The motor of a 470 g hovering aircraft needs something solid to be screwed to, since the wing behind it is only 3 mm twin-wall sheet. Taking the motor's axis as centre, this bearer lies across the wing's nose in a slot 74.2 mm long and 8.3 mm high, measured along the thrust. The sheet ahead of the slot is cut away over the middle 51 mm. Two lugs of the motor mount sit on the front face, 17 mm to each side, held by 2.9 mm tapping screws that reach about 6 mm in. A post 10 mm wide joins at the centre from the belly side, with a tongue 4 mm high that crosses the bearer flush with its rear face. The propeller pulls forward with up to 7 N and twists with 0.15 N m. One is required yearly.

Wood screws and glue both want hardwood, so this is a sawn cherry stick, 72 x 10 x 8 mm, with the grain along its length.

The length lets each end reach 10.5 mm behind the sheet beside the cut-out, so the propeller's pull presses the bearer against the wing. The 10 mm thickness stands 3.5 mm proud of the sheet on both faces and gives glue a shoulder there.

A housing 10.3 mm wide and 4 mm deep, milled in the rear face, takes the post's tongue. That leaves the weakest section, 10 x 4 mm. If all 7 N pulled at the middle, the moment would be 3.5 N × 30.75 mm = 108 N mm, and the stress 4 MPa, which is small for cherry.

The two screw holes are drilled 2.1 mm right through, so the 2.9 mm screws cut their thread without splitting the stick.

CAD program (build123d, mm):

```python
"""Bearer."""

from build123d import *

SLOT_PLAY = 0.3  # the housing is this much wider than the post's tongue
BEARER_LENGTH, BEARER_WIDTH, BEARER_DEPTH = 72, 10, 8
HALF_LAP, HOUSING = BEARER_DEPTH / 2, BEARER_WIDTH + SLOT_PLAY
PILOT = 2.1
LUG_RADIUS = 17
LUG_HOLES = [(LUG_RADIUS, 0), (-LUG_RADIUS, 0), (0, -LUG_RADIUS), (0, LUG_RADIUS)]
UP = (Align.CENTER, Align.CENTER, Align.MIN)

with BuildPart() as bearer:
    Box(BEARER_LENGTH, BEARER_WIDTH, BEARER_DEPTH, align=UP)
    Box(HOUSING, BEARER_WIDTH, HALF_LAP, align=UP, mode=Mode.SUBTRACT)
    with Locations(LUG_HOLES[:2]):
        Hole(PILOT / 2)

result = bearer.part
```
